A navigation scanner has to stand behind and above a stacker's gantry, on a short column. We need the arm that carries it.

Datum: front edge and top face of the gantry's upper cross tube, which is 76 mm deep, and the truck's centreline. Two M8 bolts go down through the tube, 28 mm from the front edge, 60 to each side. The column is a steel tube of 63.5 mm outside. It stands 195 mm from the front edge and is welded on; the scanner's cable comes down its middle through a 25 mm grommet. Two radio antennas, with M16 necks and 36 mm bases, must stand clear of the column and below the scanner.

Scanner and column weigh 2.1 kg together. Take 5 g for a wheel dropping off a sill. Any sway blurs the map, so stiffness counts for more than strength. The cabinet's roof is 136 mm below the tube's top. 300 a year.

Stiffness over a 119 mm overhang calls for depth, so the arm is a channel with its sides turned down. It is laser-cut from 4.76 mm S235 and bent twice: 220 mm wide, 285 long, sides 70 deep. They end 71 mm above the cabinet's roof.

The sides start 6 mm behind the cross tube, which lets the flat front part lie on the tube's full 76 mm. That short flat strip is the weakest section: 103 N × 119 mm = 12.3 N m on 185 x 4.76 mm gives 18 MPa, and the arm's own weight about doubles that.

The two bolt holes are 9 mm. The cable hole of 25 mm lies on the column's axis.

The antennas have 16.2 mm holes, 257 mm from the front edge and 72 to each side. That is 95 mm from the column's axis, and their necks and nuts fit between the turned-down sides.

The part in build123d (millimetres):

```python
"""Lidar bracket. x runs rearward, with the cross tube's front edge at x = 405; z = 0 is the tube's top face."""

from build123d import *

SIDES = (-1, 1)
UP = (0, 0, 1)
DOWN = (0, 0, -1)
T2 = 1.9
T3 = 3.04
T5 = 4.76
T6 = 6.35
BEND_R = {T2: 2, T3: 3.5, T5: 8, T6: 11}
CLEAR = {4: 4.5, 5: 5.5, 6: 6.6, 8: 9, 10: 11, 12: 13.5, 16: 17.5}
POST_DEPTH = 3 * IN
POST_FRONT = 405
POST_X, POST_REAR = POST_FRONT + POST_DEPTH / 2, POST_FRONT + POST_DEPTH
LIDAR_X = 600
STAND_WIDTH = 220
STAND_END = 690
STAND_DEPTH = 70
STAND_HOLES = [(POST_X - 10, s * 60) for s in SIDES]
ANTENNAS = [(662, s * 72) for s in SIDES]  # under the lidar's plane


def block(x, y, z, mode=Mode.ADD):
    """A box between the given limits."""
    with Locations((x[0], y[0], z[0])):
        Box(x[1] - x[0], y[1] - y[0], z[1] - z[0], align=Align.MIN, mode=mode)


def rod(d, start, way, length, mode=Mode.ADD):
    with Locations(Plane(start, z_dir=way)):
        Cylinder(d / 2, length, align=(Align.CENTER, Align.CENTER, Align.MIN), mode=mode)


def bore(d, start, way, length):
    rod(d, start, way, length, Mode.SUBTRACT)


def bend(edge, span, t, r, angle=90):
    """Bends a sheet on from an edge (x along it, y off the sheet, z to the inside) and gives the plane of the next face."""
    axis = Axis(edge.from_local_coords((0, 0, r)), edge.x_dir)
    with BuildSketch(Plane(edge.origin, x_dir=edge.x_dir, z_dir=-edge.y_dir)) as cut:
        with Locations((span[0], -t)):
            Rectangle(span[1] - span[0], t, align=Align.MIN)
    revolve(cut.sketch, axis, angle)
    return Plane(edge.location * Pos(0, 0, r) * Rot(angle, 0, 0) * Pos(0, 0, -r))


def flange(edge, span, t, r, length, angle=90, wing=0):
    """A bend and a straight flange, which may be a wing wider at both ends; gives the plane of its far edge."""
    face = bend(edge, span, t, r, angle)
    with BuildSketch(face) as leg:
        with Locations((span[0] - wing, 0)):
            Rectangle(span[1] - span[0] + 2 * wing, length, align=Align.MIN)
    extrude(leg.sketch, t, dir=-face.z_dir)
    return Plane(face.location * Pos(0, length, 0))


def edge_at(point, outward, inside=UP):
    return Plane(point, x_dir=Vector(outward).cross(Vector(inside)), z_dir=inside)


r, start = BEND_R[T5], POST_REAR + 6
flat, half = STAND_WIDTH / 2 - r - T5, (STAND_END - start) / 2
with BuildPart() as bracket:
    block((POST_FRONT, STAND_END), (T5 - flat, flat - T5), (0, T5))
    block((start, STAND_END), (-flat, flat), (0, T5))
    for s in SIDES:
        flange(edge_at((start + half, s * flat, 0), (0, s, 0), DOWN), (-half, half), T5, r, STAND_DEPTH - r - T5)
    for d, (x, y) in [(CLEAR[8], p) for p in STAND_HOLES] + [(16.2, p) for p in ANTENNAS] + [(25, (LIDAR_X, 0))]:
        bore(d, (x, y, 0), UP, T5)

result = bracket.part
```
